Please design the body that holds and cools the stator of a servo cylinder. Datum is its front face; sizes in mm.

The head in front and the bearing block behind are both 110.5 square with R3 corners, flush with yours. The block starts at 210.5. The head's spigot is 100.9 in diameter and 20.5 long, the block's 100.9 and 7 long. Both carry O-rings. Four M6 bolts on a 90 square pass right through.

The steel stator core is 100.1 +0.022/0 in diameter, from 35.5 to 155.5. It must stay gripped up to 100 °C against 14 N m. Its end turns are 92 across, and resin is poured round them.

On top, at 187.5 and 28 off centre, sits a connector with an 18 port and M3 screws on a 19.8 square. On the flank nearer to that connector, at 189.5 and mid height, goes a G1/8 fitting with 6 mm of thread. Washdown outside; 600 a year.

A 6.6 mm hole 210 mm long is slow to drill, and there are four. A hollow 6061 extrusion brings them in the profile, and aluminium carries the stator's heat away. I saw it to length, bore it from both ends and powder coat the outside.

The core seat is 100 +0/-0.035, so the core is at least 0.10 tight. From 20 to 100 °C aluminium outgrows steel by about 0.093 on this diameter, so only 0.007 of the grip remains. That still presses with about 0.35 N/mm², which at a friction of 0.1 holds some 65 N m against the 14. A seat bored 0.01 over size could let the hot core go, so its tolerance must be kept. The seat is bored from the front and ends at 155.5 on a shoulder, where the bore drops to 96 and stops the core.

Both ends are bored 101 for the spigots, 22.5 deep in front and 7.5 behind, with 0.8 chamfers that lead the O-rings in. The wall is 5.25 at the core. Behind it the 96 bore leaves 7.25 on the centreline, enough for the G1/8 thread, and more under the connector, so its M3 holes stay blind.

The part in build123d (millimetres):

```python
"""Motor housing, built along z from its front face; z points to the rear and y is up.

Names that end in _X, and the first figure of POWER_AT, count from the head's front face, 39.5 ahead of the housing's.
"""

from build123d import *

FRAME, CORNER_R, SEAM = 110.5, 3, 0.4
HEAD_L = 39.5
MOTOR_L = 210.5
MOTOR_X = HEAD_L
BOLT_SQUARE = 90
TIE_HOLE = 6.6
CAVITY_D = 96
SPIGOT_D = 101
SPIGOT_L = 7
BREATHER_X = 229
BREATHER_D = 9.73
POWER_AT = (227, 28)
SOCKET_SQUARE = 19.8
SOCKET_SCREW_D = 3
PORT_D = 18
SOCKET_TAP = 6.5
CORE_D = 100
CORE_L = 120
CORE_X = 75
END_TURN_L = 11
COVER = 2
LOW = (Align.CENTER, Align.CENTER, Align.MIN)
CUT = Mode.SUBTRACT
CORNERS = [(x * BOLT_SQUARE / 2, y * BOLT_SQUARE / 2) for x, y in ((1, 1), (-1, 1), (-1, -1), (1, -1))]
SOCKET_HOLES = [(x * SOCKET_SQUARE / 2, y * SOCKET_SQUARE / 2) for x in (-1, 1) for y in (-1, 1)]


def rounds(z, *steps, mode=Mode.ADD):
    """Cylinders on the z axis, one after the other from z; each step is (diameter, z of its end)."""
    for d, end in steps:
        with Locations((0, 0, min(z, end))):
            Cylinder(d / 2, abs(end - z), align=LOW, mode=mode)
        z = end


def bevel(size, *rims):
    """Chamfers the round edges (diameter, z) on the z axis."""
    circles = edges().filter_by(GeomType.CIRCLE)
    chamfer([e for e in circles for d, z in rims if abs(2 * e.radius - d) + (e.arc_center - Vector(0, 0, z)).length < 0.2], size)


def holes(places, z, d, deep):
    """Holes along the axis from the face at z; a negative depth goes toward the front."""
    with Locations(*[(x, y, z + deep / 2) for x, y in places]):
        Cylinder(d / 2, abs(deep), mode=CUT)


def side(radius, z, angle=90, across=0):
    """The place at a radius and angle, looking outward, with its x along the axis."""
    return Rot(0, 0, angle - 90) * Location(Plane((across, radius, z), x_dir=(0, 0, 1), z_dir=(0, 1, 0)))


def square_bar(length, *broken):
    """A length of the body's section, with the edges broken at the given ends."""
    with BuildPart() as bar:
        with BuildSketch():
            RectangleRounded(FRAME, FRAME, CORNER_R)
        extrude(amount=length)
        for z in broken:
            chamfer(bar.edges().filter_by_position(Axis.Z, z - 0.1, z + 0.1), SEAM)
    return bar.part


def socket_port(at, origin):
    """The wire port and four tapped holes under a connector."""
    with Locations(side(FRAME / 2, at[0] - origin, across=at[1])):
        Hole(PORT_D / 2, FRAME / 4)
        with Locations(*SOCKET_HOLES):
            Hole(SOCKET_SCREW_D / 2, SOCKET_TAP + 1)


front, rear = CORE_X - END_TURN_L - COVER - MOTOR_X, MOTOR_L - SPIGOT_L - 0.5
with BuildPart() as housing:
    add(square_bar(MOTOR_L))
    rounds(0, (SPIGOT_D, front), (CORE_D, CORE_X + CORE_L - MOTOR_X), (CAVITY_D, rear), (SPIGOT_D, MOTOR_L), mode=CUT)
    bevel(0.8, (SPIGOT_D, 0), (SPIGOT_D, MOTOR_L))
    holes(CORNERS, 0, TIE_HOLE, MOTOR_L)
    socket_port(POWER_AT, MOTOR_X)
    with Locations(side(FRAME / 2, BREATHER_X - MOTOR_X, 0)):
        Hole(BREATHER_D / 2, FRAME / 4)

result = housing.part
```
